The forward end of a painted, cylindrical motion sensor needs a rest. The sensor is 99 mm across and weighs 2.3 kg. Its aft end is bolted to a bracket, and a strap further back pulls it down.

Datum: the top of the 6 mm aluminium plate beneath, on the centreline. The sensor's axis runs 59.5 mm above. The plate has two M5 threads, 38 mm to each side. Your part goes on before the sensor does.

It must locate the sensor sideways without marking the paint, and stay put while the boat is knocked about in salt water. Only 300 a year are needed, so no mould.

Metal would wear through the paint, so the saddle is black acetal, routed from 20 mm plate. That thickness is its length along the sensor.

The sensor's underside is 10 mm above the plate, and the saddle fills that gap with an arc of the sensor's own 49.5 mm radius. Its horns rise to 17.5 mm, where they hold the cylinder about 32 degrees to each side of the bottom. That locates it sideways, yet lets it drop in from above.

Two ears, 10 mm high, reach out to 45 mm for the screws. An M5 × 16 then uses the full 6 mm of thread in the plate. The horns end 28 mm from the centreline, and the 5 mm fillet at their foot stops just short of the screw heads. The heads lie under the sensor, well clear of it, so the saddle is screwed down first.

CAD program (CadQuery, mm):

```python
"""Sensor saddle."""

import cadquery as cq

DECK = 150  # height of the boat's deck above its keel; SENSOR_Z is measured from the keel too
SHEET = 2.5
RAIL_H = 22
TUNNEL_H = RAIL_H + SHEET
PLATE_T = 6
SENSOR_R = 49.5
SENSOR_Z = 240
SADDLE_T = 20
SADDLE_Y = 45
SADDLE_EAR = 10
SADDLE_H = 17.5
SADDLE_SCREW_Y = 38
SIDES = (-1, 1)  # starboard, port
TUNNEL_TOP = DECK + TUNNEL_H
PLATE_TOP = TUNNEL_TOP + PLATE_T


def saddle_body():
    """Seen from ahead, with the plate at z = 0."""
    horn = SADDLE_SCREW_Y - 10
    body = (
        cq.Workplane("YZ")
        .polyline([
            (-SADDLE_Y, 0),
            (SADDLE_Y, 0),
            (SADDLE_Y, SADDLE_EAR),
            (horn, SADDLE_EAR),
            (horn, SADDLE_H),
            (-horn, SADDLE_H),
            (-horn, SADDLE_EAR),
            (-SADDLE_Y, SADDLE_EAR),
        ])
        .close()
        .extrude(SADDLE_T / 2, both=True)
    )
    body = (
        body.edges("|X")
        .filter(lambda e: abs(e.Center().z - SADDLE_EAR) < 0.01 and abs(abs(e.Center().y) - horn) < 0.01)
        .fillet(5)
    )
    body = (
        body.edges("|X")
        .filter(
            lambda e: e.Center().z > SADDLE_H - 0.01
            or (abs(e.Center().y) > SADDLE_Y - 0.01 and e.Center().z > 0.01)
        )
        .fillet(2)
    )
    sensor = (
        cq.Workplane("YZ")
        .center(0, SENSOR_Z - PLATE_TOP)
        .circle(SENSOR_R)
        .extrude(SADDLE_T / 2, both=True)
    )
    return body.cut(sensor)


screws = (
    cq.Workplane("XY")
    .pushPoints([(0, s * SADDLE_SCREW_Y) for s in SIDES])
    .circle(5.5 / 2)
    .extrude(SADDLE_EAR)
)

result = saddle_body().cut(screws)
```
